On this model excavator a water-filled syringe rests its nozzle collar against one side of a steel eye. Its hose, soft PVC 5 mm outside, runs out through the eye's 6.5 mm opening. When the pupil draws back, the syringe tries to leave the eye. We need a stop on the hose, on the far side of the eye, that holds it there.

The pull ends when the water reaches a vacuum, at 13 N. The stop must not slide along the hose or slip through the eye, and it must not pinch the bore shut. One of the two on each model sits in a 10 mm gap between wooden posts, on a hose bent to a 15 mm radius.

Pupils push it on by hand, and it comes off again when a syringe is changed. Make 8,000 a year.

A clamp would pinch soft hose and need a tool, so I let an elastic ring grip all round. It is a slice of clear silicone tube, 8 mm outside, 3 mm bore and 5 mm long.

Stretched over the 5 mm hose, it presses with an estimated 0.5 MPa on about π x 5 x 4.6 = 72 mm², as stretching shortens it a little. At a friction of 0.5 that holds 18 N, against the 13 N pull. Water on the hose would lower the friction, so this must be tested wet.

At 8 mm it cannot pass the 6.5 mm opening. Stretching brings the outside to about 9 mm, which still fits between the posts. Being soft and short, it follows the hose's bend.

Slicing tube needs only a blade and a length stop, so no mould is called for. The ends are plain and square, and the ring goes on either way round.

The model, in build123d:

```python
"""Hose ring. Grips a hose behind its eye, and takes the syringe's pull."""

from build123d import *

RING_D = 8
HOSE_RING_L = 5
HOSE_RING_BORE = 3  # as cut; stretched over the hose it presses with 0.5 MPa and holds 18 N at a friction of 0.5
bore = HOSE_RING_BORE
length = HOSE_RING_L

with BuildPart() as ring:
    with BuildSketch():
        Circle(RING_D / 2)
        Circle(bore / 2, mode=Mode.SUBTRACT)
    extrude(amount=length / 2, both=True)

result = ring.part
```
